- Drives the hollow input shaft of a robot's waist reducer from a pinion beside it.
- Datum: the shaft's upper end face, on its axis. The shaft is 84 mm across there, with six M5 threads on a 70 mm circle.
- Pinion: module 1.5, 25 teeth, 82.5 mm from the axis, with teeth from 2 mm below the datum to 17 mm above.
- A fixed pipe, 38 mm across, stands through the middle.
- Upper support: a 50 × 65 × 7 mm bearing, from 27 to 34 mm above the datum. The housing's roof is at 27 mm.
- Load: 33 N m at peak, up to 885 rpm, both ways, in grease.
- 200 a year.

The centre distance fixes the tooth count: 2 × 82.5 / 1.5 − 25 = 85. At peak the teeth carry 33 / 0.064 = about 515 N over a 17 mm face, which is light bending. Wear over constant reversals matters more, so the gear is 42CrMo4 with induction-hardened teeth.

It is turned, drilled and hobbed. A recess 84 mm across and 2 mm deep centres it on the shaft, and six 5.5 mm holes take the screws.

Above the teeth a neck of 54 mm stays clear of the screw heads. It steps down to a ground 50 mm journal for the bearing, and the step locates the inner ring. The 41 mm bore leaves 1.5 mm all round the fixed pipe.

CAD program (CadQuery, mm):

```python
"""Centre gear. The datum, the shaft's upper end face, lies at z = 238."""

import math
import cadquery as cq

GRIP = 0.02  # interference of dowels, and of bearings from 50 mm on
LEAD = 0.5  # lead-in chamfers, and those on cut edges that a hand meets
CLEAR = {3: 3.4, 4: 4.5, 5: 5.5, 6: 6.6, 8: 9, 10: 11, 12: 13.5}

HUB_INPUT_D = 84
HUB_INPUT_TOP = 92
BEARINGS = {"gear": (50, 65, 7)}
HUB_Z = 146
PIPE_D = 38
CHAMBER_Z = 265
GEAR_MODULE = 1.5
GEAR_TEETH = 85
BACKLASH = 0.08
GEAR_Z, GEAR_TOP = HUB_Z + HUB_INPUT_TOP - 2, 253  # centre gear

TIP_R = GEAR_MODULE * (GEAR_TEETH + 2) / 2
SEAT_R = (BEARINGS["gear"][0] + GRIP) / 2
SEAT_TOP = CHAMBER_Z + BEARINGS["gear"][2]
RECESS_R = HUB_INPUT_D / 2
BORE_R = (PIPE_D + 3) / 2


def flank(module, teeth, backlash, count=6):
    """(radius, half the angle of the gap) up one flank of an involute tooth."""
    pitch_r, pressure = module * teeth / 2, math.radians(20)
    base_r, root_r, tip_r = pitch_r * math.cos(pressure), pitch_r - 1.25 * module, pitch_r + 1.1 * module

    def involute(r):
        a = math.acos(min(1, base_r / r))
        return math.tan(a) - a

    half = (math.pi * module / 2 + backlash) / (2 * pitch_r) - involute(pitch_r)
    radii = [root_r + (tip_r - root_r) * k / count for k in range(count + 1)]
    return [(r, half + involute(r)) for r in radii]


# Outside and bore, with their chamfers, as (radius, z)
outside = [
    (TIP_R - LEAD, GEAR_Z),
    (TIP_R, GEAR_Z + LEAD),
    (TIP_R, GEAR_TOP - LEAD),
    (TIP_R - LEAD, GEAR_TOP),
    (28, GEAR_TOP),
    (27, GEAR_TOP + 1),
    (27, CHAMBER_Z - LEAD),
    (27 - LEAD, CHAMBER_Z),
    (SEAT_R, CHAMBER_Z),
    (SEAT_R, SEAT_TOP - LEAD),
    (SEAT_R - LEAD, SEAT_TOP),
]
bore = [
    (RECESS_R + LEAD, GEAR_Z),
    (RECESS_R, GEAR_Z + LEAD),
    (RECESS_R, GEAR_Z + 2),
    (BORE_R + LEAD, GEAR_Z + 2),
    (BORE_R, GEAR_Z + 2 + LEAD),
    (BORE_R, SEAT_TOP - LEAD),
    (BORE_R + LEAD, SEAT_TOP),
]
gear = cq.Workplane("XZ").polyline(outside + bore[::-1]).close().revolve(360, (0, 0, 0), (0, 1, 0))

# Tooth gaps
side = [(r * math.cos(a), r * math.sin(a)) for r, a in flank(GEAR_MODULE, GEAR_TEETH, BACKLASH)]
other_side = [(x, -y) for x, y in reversed(side)]
gap = (
    cq.Workplane("XY", origin=(0, 0, GEAR_Z))
    .moveTo(*side[0])
    .spline(side[1:], includeCurrent=True)
    .lineTo(*other_side[0])
    .spline(other_side[1:], includeCurrent=True)
    .close()
    .extrude(GEAR_TOP - GEAR_Z)
    .val()
)
gaps = (
    cq.Workplane("XY")
    .polarArray(0, 180 / GEAR_TEETH, 360, GEAR_TEETH)
    .eachpoint(lambda loc: gap.moved(loc))
)
gear = gear.cut(gaps)

# Screw holes
screw_holes = (
    cq.Workplane("XY", origin=(0, 0, GEAR_Z))
    .polarArray(70 / 2, 0, 360, 6)
    .circle(CLEAR[5] / 2)
    .extrude(GEAR_TOP - GEAR_Z)
)
result = gear.cut(screw_holes)
```
